Loose splash panels, 3 thick, stand in the gutter round a machine table and are lifted straight out for cleaning. Please design the clip that stops a panel from tipping inward; the gutter's outer wall already stops it the other way. Taken from the inner face of that wall, the panel's inner face is at 5 and the edge of the table top at 38. The wall stands 41 above the gutter's floor, which is steel sheet, 2 thick, painted last. Emulsion with grit runs along this floor to the drains and must be able to get past. The clip sees only splashes and the push of a hand. Each side of the table has two, 400 apart, so we need 800 a year.

An angle is enough here, since the gutter's wall forms the other half of the slot. The upright stands 5.3 from the wall, which leaves 0.3 to the panel, so it lifts out freely but can't lean far.

The upright is 36 high, 5 below the wall's rim, so nothing sticks up once the panel is out. The foot is 16 long and points away from the panel. That leaves nearly 17 of gutter floor free beside the table top for the emulsion, and beyond the bend there is 13 of flat for spot welds. The clip is 40 wide.

I use DC01 sheet, 1.5 thick, cut by laser and bent once. It welds to the steel tray without screw holes that could leak, and is powder coated together with it. The parts are small enough to tumble, which takes the burrs off before a hand or a panel meets them.

The part in CadQuery (millimetres):

```python
"""Guard clip. Its origin lies on the gutter's floor, in the upright's face toward the panel, 5.3 from the wall; y points to the table top."""

import cadquery as cq

SHEET = 1.5
WIDTH = 40
DEPTH = 16
HEIGHT = 36
BEND = 2 * SHEET  # outer bend radius


def make_guard_clip():
    return (
        cq.Workplane("YZ")
        .moveTo(DEPTH, 0)
        .lineTo(BEND, 0)
        .tangentArcPoint((0, BEND), relative=False)
        .lineTo(0, HEIGHT)
        .lineTo(SHEET, HEIGHT)
        .lineTo(SHEET, BEND)
        .tangentArcPoint((BEND, SHEET), relative=False)
        .lineTo(DEPTH, SHEET)
        .close()
        .extrude(WIDTH / 2, both=True)
    )


result = make_guard_clip()
```
